Liquid refrigerant at up to 20 bar leaves a receiver near the floor of a chiller and must reach the foot of an upright filter drier, which is lowered onto the pipe from above during assembly. The receiver's socket faces sideways; from its mouth, the drier's socket, which faces down, lies 22 mm further out, 33.2 mm towards the front and 72.25 mm higher, and both have a bore of 6.45 mm and a depth of 7 mm. The base is 12 mm below the receiver socket's axis and another pipe crosses 30 mm above it. The yearly need is 2,500.

The pipe must leave sideways and arrive pointing straight up, so that the drier can come down over its end. I make it from copper tube of 6.35 x 0.7 mm with two bends of 15 mm radius.

With square corners, the run towards the front would be 33.2 mm long, and two such bends would leave only 3.2 mm of straight tube between them, too little for the bender's clamp. So this run climbs at about 43°. It is then straight for 23 mm, and the second bend is only 47°. The slope also carries the pipe forward as it gains height, clear of the one that crosses above the receiver.

The upper end is straight for 42 mm, of which 7 mm enters the drier. At the receiver, 7 mm lies in the socket and another 7 mm stays straight outside, which keeps the curve out of the joint. The 0.1 mm of play suits brazing, and 20 bar puts 2 MPa x 6.35 / (2 x 0.7) = 9 MPa on the wall.

The model, in OpenSCAD:

```openscad
// Drier line, where it lies in the chiller: x from the middle to the side, y from the front to the rear, z up from the bench.
// The mouth of the receiver's socket is at [62, 166, 25.75].

$fn = 96;
eps = 0.01;

T = 1.5;
COND_Z = 135;  // middle of the condenser
ROW_PITCH = 30;
TIER_PITCH = 22.5;
TIERS = 8;
LEVELS = [for (k = [0 : TIERS - 1]) COND_Z + TIER_PITCH * (k - (TIERS - 1) / 2)];
HAIRPIN = [6.35, 0.7];  // tube: diameter, wall
PIPE_R = ROW_PITCH / 2;  // bend radius
LAP = 7;  // how far the lines lap
SHROUD_Y = 120;
DRIER_D = 18;
LINING = 1.5;
CLAMP_T = 0.8;
DRIER_AT = [84, SHROUD_Y + T + CLAMP_T + LINING + DRIER_D / 2, 98];
RECEIVER_AT = [-12, 166, 41];
RECEIVER_TAP = 55;
RECEIVER_RISE = LEVELS[0] - RECEIVER_AT[2];  // its inlet lies so far over its axis, its outlet as far under
SUMP_Z = RECEIVER_AT[2] - RECEIVER_RISE;

// The sloping run between the two bends
SLOPE_Y = RECEIVER_AT[1] - DRIER_AT[1];
SLOPE_Z = LEVELS[0] - SUMP_Z;
LEAN = atan2(SLOPE_Y, SLOPE_Z);  // from the vertical
REACH = PIPE_R * tan(LEAN / 2);  // from the upper corner to the ends of its bend

// Straight parts of the line
FOOT = DRIER_AT[0] - RECEIVER_TAP - PIPE_R;
SLOPE = norm([SLOPE_Y, SLOPE_Z]) - PIPE_R - REACH;
TOP = DRIER_AT[2] + LAP - LEVELS[0] - REACH;


// Bend from +z towards +x; children continue from its end.
module bend(d, angle) {
    translate([PIPE_R, 0, 0]) {
        rotate([90, 0, 0])
            rotate(180 - angle)
                rotate_extrude(angle = angle, $fn = 192)
                    translate([PIPE_R, 0])
                        circle(d = d);
        rotate([0, angle, 0])
            translate([-PIPE_R, 0, 0])
                children();
    }
}

// Solid rod along the line, longer by over at both ends.
module rod(d, over = 0) {
    translate([RECEIVER_TAP, RECEIVER_AT[1], SUMP_Z])
        rotate([0, 90, 0])
            rotate(180 + LEAN) {
                translate([0, 0, -over])
                    cylinder(d = d, h = over + FOOT + eps);
                translate([0, 0, FOOT])
                    bend(d, 90)
                        rotate(-90) {
                            translate([0, 0, -eps])
                                cylinder(d = d, h = SLOPE + 2 * eps);
                            translate([0, 0, SLOPE])
                                bend(d, LEAN)
                                    translate([0, 0, -eps])
                                        cylinder(d = d, h = eps + TOP + over);
                        }
            }
}

module bent_tube(size) {
    difference() {
        rod(size[0]);
        rod(size[0] - 2 * size[1], over = eps);
    }
}

bent_tube(HAIRPIN);
```
